The lowest cover of a round hotel robot is also its bumper: it must give about 3 mm to a push and meet obstacles before the cover above, which has a 233 mm radius and starts 117.6 mm above the floor. It hangs from four rubber mounts with M4 threads facing down at height 65 mm, radius 199 mm, at 30, 150, 210 and 330 degrees (front is 270). Two switch plungers end at radius 230.5, height 74, at 220 and 320 degrees. Castors swing through a 55 mm radius about (±76,-149) and (±94,134), and a separately sprung charging block 130 mm wide and 80 high sits at the front, centred at height 79.5. It has to clear ramps of 8 degrees, which its front edge meets 110 mm ahead of the castors' contact. We build 2,000 a year.

A bumper ring with screw towers, ribs and a notch suits injection moulding at 2,000 a year. ABS takes knocks, and a 3.5 mm wall keeps the ring stiff enough to carry a push on its front or sides round to the switches. A push from behind moves the ring off both plungers and is not felt, so reversing must not rely on it.

To be hit first, the ring stands about 1 mm proud of the cover at the sides, and its front half is moved 3 mm forward with a short straight between the halves. The top edge stops 1.2 mm under the cover so that it can float.

The lower edge is 23 mm up; an 8 degree ramp has risen 15.5 mm there. An inward lip stiffens that edge. It is cut away where the castors swing, and four shallow reliefs lie outside them. The castor cuts have a radius of 59 mm, which leaves about 4 mm round the wheels. At 57 mm only about 2.3 mm would be left, and a front castor that points outward would stop the ring about 0.7 mm short of its 3 mm. The price is a thinner edge: the front cuts run out through the rounding of the lower edge, and the wall there is under 2 mm thick up to a height of about 28 mm.

Four hollow towers reach up to the mounts, tied to the wall by ribs, with their screws driven from below. The notch leaves 1.5 mm round the charging block, so each moves alone in a push from the front; a push from the side closes that gap after 1.5 mm, and the ring then takes the block along on its own springs. A slide in the mould forms the notch.

The part in build123d (millimetres):

```python
"""Skirt."""

import math
from build123d import *

WALL = 3.5
THIN_WALL = 2.5
CREASE_R = 2
BUMPER_SEAM, CARRIER_GAP = 1.2, 1.5  # the skirt is the bumper: it floats under the base covers and round the contact carrier
BASE_R, BASE_SEAM_Z, SKIRT_Z, SKIRT_OPEN_R = 233, 117, 23, 207
SKIRT_R = BASE_R + 1
SKIRT_LEAD = 3
SKIRT_PROFILE = [(SKIRT_R - 8, SKIRT_Z, 12), (SKIRT_R - 1.2, 72, 500), (SKIRT_R + 0.3, 130)]
RELIEF_W, RELIEF_Z, RELIEF_ANGLE = 64, 27, 35
LIP_GAP_W, LIP_GAP_R = 52, 221.5  # behind each relief the skirt's lip is cut back to a blunt edge
TOWER_R = 199
TOWER_ANGLES = (30, 150, 210, 330)
MOUNT_H = 15
CARRIER_W, CARRIER_H, CARRIER_Z = 130, 80, 79.5
CLEAR = {3: 3.4, 4: 4.5, 5: 5.5, 6: 6.6, 8: 9}  # clearance holes by screw
PLATE_Z = 80
TOWER_Z = PLATE_Z - MOUNT_H
CASTORS, CASTOR_SWING = [(side * x, y) for x, y in ((76, -149), (94, 134)) for side in (-1, 1)], 59  # as far out as they can swing; the front pair stands well ahead, for braking
LOW = (Align.CENTER, Align.CENTER, Align.MIN)


def polar(r, angle):
    return r * math.cos(math.radians(angle)), r * math.sin(math.radians(angle))


def outline(points, plane=Plane.XY):
    """A closed sketch through (u, v) or (u, v, corner radius)."""
    with BuildSketch(plane) as sketch:
        Polygon(*[p[:2] for p in points][::1 if sum(a[0] * b[1] - a[1] * b[0] for a, b in zip(points, [*points[1:], points[0]])) > 0 else -1], align=None)
        for u, v, radius in [p for p in points if len(p) > 2]:
            fillet(sketch.vertices().sort_by_distance((u, v, 0))[0], radius)
    return sketch.sketch


def section(points):
    """A half section in (radius, z), to revolve about Z."""
    return outline(points, Plane.XZ)


def spun(profile, inset=0):
    """The solid inside a skin profile, or the room so far inside it."""
    points = [(0, profile[0][1]), *profile, (0, profile[-1][1])]
    moved = []
    for before, (r, z, *corner), after in zip(points, points[1:], points[2:]):
        a, b = (Vector(r, z) - Vector(before[:2])).normalized(), (Vector(after[:2]) - Vector(r, z)).normalized()
        at = Vector(r, z) + Vector(-a.Y - b.Y, a.X + b.X) * inset / (1 + a.dot(b))
        moved.append((at.X, at.Y, *[max(radius - math.copysign(inset, a.cross(b).Z), CREASE_R) for radius in corner]))
    with BuildPart() as solid:
        revolve(section([(0, moved[0][1]), *moved, (0, moved[-1][1])]), Axis.Z)
    return solid.part


def skirt_body(inset=0):
    """The solid inside the skirt, or the room so far inside it: two round halves with a short straight between them."""
    with BuildPart() as front:
        add(spun(SKIRT_PROFILE, inset))
        split(bisect_by=Plane.XZ)
    with BuildPart() as body:
        add(spun(SKIRT_PROFILE, inset))
        split(bisect_by=Plane.XZ, keep=Keep.BOTTOM)
        extrude(body.faces().filter_by(Plane.XZ), amount=SKIRT_LEAD)
        with Locations((0, -SKIRT_LEAD)):
            add(front.part)
    return body.part


def skirt_reliefs(grow=0):
    """The shallow reliefs in the skirt's lower edge."""
    half, top = RELIEF_W / 2 + grow, RELIEF_Z + grow
    with BuildPart() as relief:
        extrude(outline([(-half - 6, top - 8), (half + 6, top - 8), (half - 10, top), (10 - half, top)], Plane.XZ.offset(SKIRT_OPEN_R - 5)), amount=35)
    return [Rot(0, 0, turn + side * RELIEF_ANGLE) * relief.part for turn in (0, 180) for side in (-1, 1)]


def lip_gaps():
    """The gaps in the skirt's lip, behind its reliefs."""
    with BuildPart() as gap:
        with BuildSketch(Plane.XY.offset(SKIRT_Z - 1)):
            Circle(LIP_GAP_R)
            with Locations((0, 10 - SKIRT_OPEN_R)):
                Rectangle(LIP_GAP_W, 40, align=(Align.CENTER, Align.MAX), mode=Mode.INTERSECT)
        extrude(amount=10, taper=-2)
    return [Pos(0, y) * Rot(0, 0, turn + side * RELIEF_ANGLE) * gap.part for y, turn in ((-SKIRT_LEAD, 0), (0, 180)) for side in (-1, 1)]


def carrier_notch():
    """The notch in the skirt in which the contact carrier floats."""
    half, low = CARRIER_W / 2 + CARRIER_GAP, CARRIER_Z - CARRIER_H / 2 - CARRIER_GAP
    with BuildPart() as cutter:
        extrude(outline([(-half, low, 4), (half, low, 4), (half + 1, 135), (-half - 1, 135)], Plane.XZ.offset(215)), amount=50, taper=-0.6)
    return cutter.part


def tower_wells(grow=0):
    """The hollows of the skirt's screw towers, open toward the floor."""
    with BuildPart() as well:
        revolve(section([(0, SKIRT_Z - 1), (6.2 + grow, SKIRT_Z - 1), (5 + grow, TOWER_Z - THIN_WALL + grow), (0, TOWER_Z - THIN_WALL + grow)]), Axis.Z)
    return [Pos(*polar(TOWER_R, angle)) * well.part for angle in TOWER_ANGLES]


with BuildPart() as ribs:  # tie the towers to the wall
    with BuildSketch(Plane.XY.offset(SKIRT_Z + 1)):
        for angle in TOWER_ANGLES:
            with Locations(Location(polar(TOWER_R + 20, angle), angle)):
                Rectangle(26, 2.4)
    extrude(amount=30, taper=0.7)
    add(skirt_body(WALL / 2), mode=Mode.INTERSECT)
with BuildPart() as skirt:
    add(skirt_body())
    add(skirt_body(WALL), mode=Mode.SUBTRACT)
    split(bisect_by=Plane.XY.offset(BASE_SEAM_Z - BUMPER_SEAM / 2), keep=Keep.BOTTOM)
    Cone(SKIRT_OPEN_R - 1, SKIRT_OPEN_R + 1, 2 * SKIRT_Z + WALL, align=LOW, mode=Mode.SUBTRACT)
    add(skirt_reliefs(), mode=Mode.SUBTRACT)
    add(lip_gaps(), mode=Mode.SUBTRACT)
    with Locations([(x, y, SKIRT_Z - 1) for x, y in CASTORS]):
        Cone(CASTOR_SWING - 0.5, CASTOR_SWING + 0.5, 14, align=LOW, mode=Mode.SUBTRACT)  # room for the castors to swing, also when the skirt is pushed in
    with Locations([(*polar(TOWER_R, angle), SKIRT_Z) for angle in TOWER_ANGLES]):  # screw towers
        Cone(9, 7.8, TOWER_Z - SKIRT_Z, align=LOW)
    add(ribs.part)
    add(tower_wells(), mode=Mode.SUBTRACT)
    with Locations([(*polar(TOWER_R, angle), TOWER_Z) for angle in TOWER_ANGLES]):
        Hole(CLEAR[4] / 2, 5)
    add(carrier_notch(), mode=Mode.SUBTRACT)

result = skirt.part
```
